A robot vacuum's user opens this lid with one finger to lift out the dust bin, and sees it every day. 500,000 a year. Datum: robot's centre on the floor, forward −y, mm.
- Rests on a flat deck at z 78; the top may reach z 81.
- The surrounding rim has an inner radius of 164.3. Its front half is the bumper, which a knock moves back by up to 4 and aside by up to 2.
- Behind it lies a fixed panel with its edge at y 95.4.
- Clears a round turret of radius 44.3 about (0, 95), a camera bezel 24 across at (0, −75), and a raised button frame, 23.2 × 38 with round ends, at (0, −114), long side fore and aft.
- Two hinge arms, 24 wide at x ±76, join its underside from y 72 to 93.7, in slots through the deck. Each has a cross groove at y 79, 1.6 wide and 1.1 deep. They swing the lid through 92°.
- Needs a glossy face without marks.

A glossy face at this volume calls for injection moulded ABS with the top in a polished cavity. The gate goes on the rear edge, where the seam hides it. The melt parts round the openings for camera and buttons and meets again in front of each, which leaves two weld lines on the glossy face. Polish alone does not remove them: the mould needs a cavity that is heated above 110 °C while it fills, and cooled before the lid comes out.

The plate is 2.4 mm thick and 157 mm in radius, which leaves a 7.3 mm ring to the rim, and 3.3 mm in front when the bumper is pushed in. Its rear edge is straight at y 94.6, for a seam of 0.8 mm, and has a half round of radius 45 mm for the turret. The camera opening is 25 mm across, and the one for the buttons leaves 0.5 mm all round.

Six feet, 5 mm across and 0.6 mm high, meet the deck, so the lid does not rely on two large flat faces matching. A key 1.4 mm wide and 1 mm high enters each hinge's groove and sets its place fore and aft.

The top falls by 0.5 mm over 20 mm and by another 0.9 mm in the last 1 mm, which softens the edge. A shallow notch at the front, 2 mm deep, takes the fingertip.

The model, in OpenSCAD:

```openscad
// Lid.

$fn = 96;

DRAFT = 1;
SIDES = [1, -1];  // left, right
LID_R = 157;
LID_Z = 81;
LID_T = 2.4;
SEAM = 0.8;
DECK_Z = 78;
TURRET_Y = 95;
TURRET_HOLE_R = 45;
CAMERA_Y = -75;
CAMERA_D = 24;
PAD_Y = -114;
PAD_W = 19.6;
PAD_L = 34;
NOTCH_W = 20;  // for a finger, at the lid's front
NOTCH_DEEP = 2;
HINGE_X = 76;
HINGE_W = 24;
HINGE_KEY_Y = 79;

LID_UNDER = LID_Z - LID_T;
notch_r = (NOTCH_W ^ 2 / 4 + NOTCH_DEEP ^ 2) / 2 / NOTCH_DEEP;
eps = 0.01;

// The points after a on the arc from a through m to b.
function arc(a, m, b, n = 8) =
    let (
        u = m - a,
        v = b - a,
        c = a + [v.y * (u * u) - u.y * (v * v), u.x * (v * v) - v.x * (u * u)]
                / (2 * (u.x * v.y - u.y * v.x)),
        r = norm(a - c),
        from = atan2(a.y - c.y, a.x - c.x),
        to = atan2(b.y - c.y, b.x - c.x)
    )
    [for (i = [1:n]) let (t = from + (to - from) * i / n) c + r * [cos(t), sin(t)]];

// A disc whose edge falls away gently.
module top_plate() {
    rotate_extrude($fn = 360)
        polygon(concat(
            [[0, LID_UNDER], [LID_R, LID_UNDER], [LID_R, LID_Z - 1.4]],
            arc([LID_R, LID_Z - 1.4], [LID_R - 0.3, LID_Z - 0.8], [LID_R - 1, LID_Z - 0.5]),
            arc([LID_R - 1, LID_Z - 0.5], [LID_R - 11, LID_Z - 0.12], [LID_R - 21, LID_Z]),
            [[0, LID_Z]]
        ));
}

module stadium(w, length, y = PAD_Y) {
    hull()
        for (s = SIDES)
            translate([0, y + s * (length - w) / 2])
                circle(d = w);
}

module openings() {
    // turret
    translate([0, TURRET_Y])
        circle(r = TURRET_HOLE_R, $fn = 240);

    // seam to the rear panel
    translate([-170, TURRET_Y - SEAM / 2])
        square([340, 170 - TURRET_Y + SEAM / 2]);

    // camera
    translate([0, CAMERA_Y])
        circle(d = CAMERA_D + 1);

    stadium(PAD_W + 4.6, PAD_L + 5);

    // finger notch
    translate([0, -LID_R - notch_r + NOTCH_DEEP])
        circle(r = notch_r, $fn = 240);
}

// A round boss under the lid, d across at its root.
module peg(d) {
    h = LID_UNDER - DECK_Z;
    translate([0, 0, DECK_Z])
        cylinder(h = h + eps, r1 = d / 2 - h * tan(DRAFT), r2 = d / 2 + eps * tan(DRAFT));
}

difference() {
    top_plate();
    translate([0, 0, 70])
        linear_extrude(20)
            openings();
}

// rest on the deck
for (p = [[45, -135], [125, -40], [120, 70]], s = SIDES)
    translate([s * p.x, p.y, 0])
        peg(5);

// locate the hinges
for (s = SIDES)
    translate([s * HINGE_X - HINGE_W / 2, HINGE_KEY_Y - 1.4 / 2, LID_UNDER - 1])
        cube([HINGE_W, 1.4, 1 + eps]);
```
